- Holds one horizontal edge of a vacuum oven's window inside the door. One piece carries the lower edge and one takes the upper, so the glass can neither drop nor slide out.
- The pane is 235 wide, 250 high and 12 mm thick. It needs 1 mm of soft cushion on every side, and 2 mm of play in width and in height.
- Datum: the door's centre and the pane's front face. Guide posts, 5 mm in diameter, stand at x = ±124, y = ±111. Their springs end 3 mm in front of the glass and push with about 9 N each.
- The holder slides on the posts, 2.5 mm towards the chamber and 2 mm away.
- Behind the glass, a gasket 227 mm square and a flange 229 mm square must stay clear.
- The door's shell is 262 mm square inside.
- The pane weighs 17 N; it gets hot.
- 1000 a year.

The glass must float with its holder and still be caught on every side. A folded channel with closed ends does this. 304 folds well and needs no paint, which would wear off where it slides on the posts.

- The channel is 2 mm sheet and 14 mm wide inside: 12 mm of glass and two cushions.
- Tabs at the ends stand 239 mm apart, for the pane, two cushions and 2 mm of play.
- The rear lip ends 119 mm from the centre. It overlaps the glass by at least 5 mm, yet stays 4.5 mm outside the flange, so it can move in past the flange's face.
- The front leg widens into ears, 259 mm across, that take the springs. With 9 N acting 6.5 mm beyond the glass, an ear sees 9 × 6.5 / (14 × 2² / 6) = 6 MPa.
- One ear has a 5.5 mm hole and the other a slot 7 mm long, so a small error in the posts' spacing does not jam it.
- Turned by 180°, the same piece fits the other edge.

CAD program (CadQuery, mm):

```python
"""Pane holder."""

import cadquery as cq

PANE_W, PANE_H, PANE_T, PANE_PLAY = 235, 250, 12, 2
HOLDER_T, HOLDER_LIP, HOLDER_EAR, CUSHION_T = 2, 119, 14, 1  # the lip ends outside the gasket
POST_X = 124
POST_Z = 111
POST_HOLE = 5.5
POST_SLOT = 7


def folded(plane, legs, web, near, far, t, r, half):
    """Sheet t thick folded to a U with bends of inside radius r, reaching half to each side of the plane.

    The legs end at the two given x; web, near and far are the outside faces.
    """
    outer = r + t
    return (
        cq.Workplane(plane)
        .moveTo(legs[0], near)
        .lineTo(web - outer, near)
        .tangentArcPoint((outer, outer))
        .lineTo(web, far - outer)
        .tangentArcPoint((-outer, outer))
        .lineTo(legs[1], far)
        .lineTo(legs[1], far - t)
        .lineTo(web - outer, far - t)
        .tangentArcPoint((r, -r))
        .lineTo(web - t, near + outer)
        .tangentArcPoint((-r, -r))
        .lineTo(legs[0], near + t)
        .close()
        .extrude(half, both=True)
    )


def cradle(t, lining, reach):
    """A channel along a whole edge of the pane, closed by a tab at each end; its front leg ends at y = reach."""
    x, y = (PANE_W + PANE_PLAY) / 2 + lining, (PANE_H + PANE_PLAY) / 2 + lining + t
    near, far, r = -lining - t, PANE_T + lining + t, 1 + lining
    across = cq.Plane(origin=(0, 0, PANE_T / 2), xDir=(0, 1, 0), normal=(0, 0, 1))
    channel = folded(cq.Plane.named("YZ"), (reach, HOLDER_LIP), y, near, far, t, r, x - r - 1)
    tabs = folded(across, (HOLDER_LIP, HOLDER_LIP), y, -x - t, x + t, t, r, PANE_T / 2 - 1)
    return channel.union(tabs)


ear = (
    cq.Workplane("XY", origin=(0, POST_Z, -CUSHION_T - HOLDER_T))
    .rect(2 * (POST_X + HOLDER_T) + POST_SLOT, HOLDER_EAR)
    .extrude(HOLDER_T)
)

holes = (
    cq.Workplane("XY")
    .pushPoints([(POST_X, POST_Z)])
    .circle(POST_HOLE / 2)
    .extrude(-CUSHION_T - HOLDER_T)
    .pushPoints([(-POST_X, POST_Z)])
    .slot2D(POST_SLOT, POST_HOLE)
    .extrude(-CUSHION_T - HOLDER_T)
)

result = cradle(HOLDER_T, CUSHION_T, POST_Z).union(ear).cut(holes)
```
